Something must hold a plastic fuel tank down on the running board of a tracked machine, and be quick to undo with one spanner. The tank is 570 mm long, 108 mm wide and 150 mm high, with edges rounded to 12 mm, and weighs 8 kg full. With x = 0 at the tank's rear face and z = 0 on the board, M8 threads wait under holes in the board at x = -28 and x = 598, on one line along the tank, 23 mm in from one of its long sides. Beside that line the filler's neck leaves a lane 22 mm wide over the tank's top. Rough ground can throw the tank upward with 240 N, and slopes push it endwise. Rain and spilt diesel reach it. The yearly need is 50.

One strip that goes up, over and down the tank stops it both lifting and sliding endwise, with only two bolts. It is laser-cut from 3 mm S355, 20 mm wide to suit the 22 mm lane, and folded four times on the press brake. Two-pack paint then keeps rain and diesel off the steel.

The legs stand 0.3 mm off the tank's ends, and the top lies at its full height of 150 mm. The folds have a 3 mm inside radius, and the tank's 12 mm edges stay clear of them.

The feet set the sheet's thickness. The bolts' line lies 31 mm off the tank's middle, so a tank that is thrown up tips about its near lower edge, where the rounding starts. The 240 N act 42 mm from there, and the strap's far edge holds at 21 mm, so the strap takes 480 N. Each leg pulls up with 240 N, 20 mm from the edge of the bolt's head: 4,800 N mm. In a 2 mm sheet, with a section of 13.3 mm³, that gives 360 MPa, just over the 355 MPa yield of S355, and the feet might stay bent. The 3 mm sheet has a section of 30 mm³, which brings the stress down to 160 MPa, under half the yield. The 9 mm holes give the M8 bolts some play for folding errors.

CAD program (build123d, mm):

```python
"""Tank strap. The tank's rear face lies at x = 300, the board at z = 0, and the bolts' line at y = 0."""

import math
from build123d import *

THROUGH = 4000  # a cut that passes through any piece
Z = Vector(0, 0, 1)


def sin(angle):
    return math.sin(math.radians(angle))


def tan(angle):
    return math.tan(math.radians(angle))


def grid(us, vs):
    return [(u, v) for u in us for v in vs]


STRAP_BOLTS = grid((272, 898), (330,))
FUEL_TANK = (300, 870, 307, 415, 150)  # rear, front, inner face, outer face, height
TANK_STRAP_T = 3  # at 2, the feet would yield when the tank is thrown up
TANK_STRAP_SPAN = (-10, 10)
TANK_STRAP_SECTION = [(FUEL_TANK[0] - 44, 1.5), (FUEL_TANK[0] - 1.8, 1.5), (FUEL_TANK[0] - 1.8, FUEL_TANK[4] + 1.5), (FUEL_TANK[1] + 1.8, FUEL_TANK[4] + 1.5),
    (FUEL_TANK[1] + 1.8, 1.5), (FUEL_TANK[1] + 44, 1.5)]
TANK_STRAP_HOLES = [(x, 0) for x, _ in STRAP_BOLTS]


def closed(corners):
    """A face from (start, middle, end) arcs and (point,) corners, joined by straight lines."""
    edges = []
    for here, after in zip(corners, corners[1:] + corners[:1]):
        if len(here) == 3:
            edges.append(Edge.make_three_point_arc(*here))
        if (here[-1] - after[0]).length > 1e-5:
            edges.append(Edge.make_line(here[-1], after[0]))
    face = Face(Wire(edges))
    return face if face.normal_at().Z > 0 else -face


def rounded(before, here, after, radius):
    """The arc that rounds a corner."""
    a, b = (before - here).normalized(), (after - here).normalized()
    half = a.get_angle(b) / 2
    return here + a * radius / tan(half), here + (a + b).normalized() * radius * (1 / sin(half) - 1), here + b * radius / tan(half)


def outline(points):
    """A polygon through (u, v); a third number rounds that corner."""
    at = [Vector(*p[:2]) for p in points]
    return closed([rounded(at[k - 1], at[k], at[(k + 1) % len(at)], p[2]) if len(p) > 2 and p[2] else (at[k],) for k, p in enumerate(points)])


def strip(middle, t):
    """The section of a folded sheet along its middle line; a third number is an inside radius other than the usual."""
    at, sides = [Vector(*p[:2]) for p in middle], ([], [])
    for k, p in enumerate(middle):
        a = (at[max(k, 1)] - at[max(k, 1) - 1]).normalized()
        b = (at[k + 1] - at[k]).normalized() if k + 1 < len(at) else a
        out, turn = Z.cross(a + b) * (t / 2 / (1 + a.dot(b))), a.cross(b).Z
        radius = p[2] if len(p) > 2 else t if t < 5 else 1.5 * t
        for side, sign in zip(sides, (1, -1)):
            corner = at[k] + out * sign
            side.append((corner.X, corner.Y, 0 if abs(turn) < 1e-6 else radius + t * (turn * sign < 0)))
    return outline(sides[0] + sides[1][::-1])


with BuildPart() as part:
    with BuildSketch(Plane.XZ.offset(-TANK_STRAP_SPAN[1])):
        add(strip(TANK_STRAP_SECTION, TANK_STRAP_T))
    extrude(amount=TANK_STRAP_SPAN[1] - TANK_STRAP_SPAN[0])
    with BuildSketch(Plane.XY):
        with Locations(*TANK_STRAP_HOLES):
            Circle(9 / 2)
    extrude(amount=THROUGH, both=True, mode=Mode.SUBTRACT)

result = part.part
```
